Four arms of a quadcopter meet at its middle, and this part closes the joint from below against a plate on top. The arms are 26 mm wide and 3 mm thick, at 30° to the x axis. From the frame's centre their M3 bolts stand at (±25.6, ±35.5), (±10, ±34.6) and (±17, ±22.4) mm. Round spacers of 6 mm bear on its underside at the first set, and a circuit board of 46 x 58 mm hangs below on the last. A hard landing pushes each arm up with 51 N, 20 mm outside its outermost bolt. It works indoors, and five are needed a year.

The landing load puts 51 N x 20 mm = 1,020 N mm into each arm joint. The outermost bolt and the inner pair lie 14 mm apart along the arm, so the pair holds about 73 N, which M3 bolts and a thin plate carry easily. I rout it from 2 mm phenolic laminate.

The outline follows the bolts: 62 mm wide and 82 mm long, with 3.8 mm of laminate left outside each outermost hole. Between the arms nothing needs clamping, so the sides draw in to a 44 mm waist and a window of 26 x 28 mm opens the middle.

Twelve plain 3.2 mm holes take all the bolts. The plate is symmetrical about both axes, so it can't be fitted the wrong way round. Corners have a 3 mm radius for the cutter.

The part in CadQuery (millimetres):

```python
"""Clamp plate."""

import math
import cadquery as cq

MOTOR_X, MOTOR_Y, SWEEP = 81, 67.5, 30
PLATE_T = 2
PLATE_R = 3
M3_HOLE = 3.2
ROOT_BOLT, BOARD_BOLT, STANDOFF_BOLT = (-78, 7), (-78, -7), (-64, 0)  # along and across the arm from the motor
CLAMP_SIDE = ((31, 41), (31, 28), (22, 14), (22, -14), (31, -28), (31, -41))
CLAMP_WINDOWS = ((0, 0, 26, 28),)
ROTORS = {"front right": (1, 1, 88), "rear right": (1, -1, 90), "rear left": (-1, -1, 20), "front left": (-1, 1, 28)}  # side, end, blade angle
COS, SIN = math.cos(math.radians(SWEEP)), math.sin(math.radians(SWEEP))
QUARTERS = [(side, end) for side, end, _ in ROTORS.values()]


def on_arm(side, end, along, across=0):
    """A place on one arm, from the motor's axis: along it outward, and across it toward the nose or tail."""
    return side * (MOTOR_X + along * COS - across * SIN), end * (MOTOR_Y + along * SIN + across * COS)


ROOT_HOLES, BOARD_HOLES, WING_HOLES = ([on_arm(*quarter, *bolt) for quarter in QUARTERS] for bolt in (ROOT_BOLT, BOARD_BOLT, STANDOFF_BOLT))
CLAMP_HOLES = [*ROOT_HOLES, *BOARD_HOLES, *WING_HOLES]

outline = cq.Workplane("XY").polyline([*reversed(CLAMP_SIDE), *((-x, y) for x, y in CLAMP_SIDE)]).close()
for x, y, width, length in CLAMP_WINDOWS:
    outline = outline.moveTo(x, y).rect(width, length)

plate = (
    outline.extrude(PLATE_T)
    .edges("|Z")
    .fillet(PLATE_R)
    .faces(">Z")
    .workplane(origin=(0, 0, 0))
    .pushPoints(CLAMP_HOLES)
    .hole(M3_HOLE)
)

result = plate
```
